A small desktop turret turns on a hobby servo that hangs under this part, which stands on four legs.

Positions are from the centre of the leg pattern.
- Legs: M3 screws from below, on a 44 mm square. Each ends in a bought brass insert with a 4 mm knurl, 2.5 mm long under a 5.5 mm flange; a nut below clamps this part against the flange.
- Servo: case 22.8 x 12.2 mm, centred, passing up through the part. Its ears are 2.5 mm thick and lie against the underside, with M2 bolts 27.8 mm apart on the long centreline.
- Load: 20 N straight down, through the servo's bolts.
- Room: 60 x 60 mm.
- Dry classroom; 1,000 a year.

The part is a flat carrier, so I cut it from 3 mm MDF by laser. That thickness holds the insert's 2.5 mm body.

The window is 23.3 x 12.7 mm, 0.5 mm larger than the case. The ear bolts stand too close to it for closed holes, so they sit in 2.4 mm notches at its ends.

The insert holes are 3.8 mm, which gives the 4 mm knurl 0.2 mm of bite. A 51 mm square outline leaves 1.6 mm of sheet outside each hole. That is thin, so the inserts are pressed in squarely before packing.

Across the notches 20.8 mm of width remains. Over the 44 mm span, 20 N gives 220 N mm / 31.2 mm³ = 7 MPa, against about 23 MPa for thin MDF.

The part in FreeCAD (millimetres):

```python
"""Deck."""

import FreeCAD as App
import Part
from FreeCAD import Vector

T = 3  # MDF
INSERT_D = 4
INSERT_HOLE = INSERT_D - 0.2  # pressed in before the kit is bagged: the knurl takes the torque, the flange the pull
M2_CLEAR = 2.4
SERVO_L, SERVO_W = 22.8, 12.2
EAR_HOLE_PITCH = 27.8
WINDOW_L, WINDOW_W = SERVO_L + 0.5, SERVO_W + 0.5
BASE_R = 3
DECK_W = 51
LEG_PITCH = 44


def servo_window():
    """For a 9 g servo's case; its ear bolts lie too near for closed holes, and stand in notches."""
    case = Part.makeBox(WINDOW_L, WINDOW_W, T, Vector(-WINDOW_L / 2, -WINDOW_W / 2, 0))
    x, r = EAR_HOLE_PITCH / 2, M2_CLEAR / 2
    outline = Part.Wire([
        Part.LineSegment(Vector(-x, -r, 0), Vector(x, -r, 0)).toShape(),
        Part.Arc(Vector(x, -r, 0), Vector(x + r, 0, 0), Vector(x, r, 0)).toShape(),
        Part.LineSegment(Vector(x, r, 0), Vector(-x, r, 0)).toShape(),
        Part.Arc(Vector(-x, r, 0), Vector(-x - r, 0, 0), Vector(-x, -r, 0)).toShape(),
    ])
    slot = Part.Face(outline).extrude(Vector(0, 0, T))
    return case.fuse(slot).removeSplitter()


deck = Part.makeBox(DECK_W, DECK_W, T, Vector(-DECK_W / 2, -DECK_W / 2, 0))
deck = deck.makeFillet(BASE_R, [e for e in deck.Edges if e.BoundBox.ZLength > T / 2])
deck = deck.cut(servo_window())  # for the pan servo
for x in (-LEG_PITCH / 2, LEG_PITCH / 2):
    for y in (-LEG_PITCH / 2, LEG_PITCH / 2):
        deck = deck.cut(Part.makeCylinder(INSERT_HOLE / 2, T, Vector(x, y, 0)))

result = deck.removeSplitter()
Part.show(result)
```
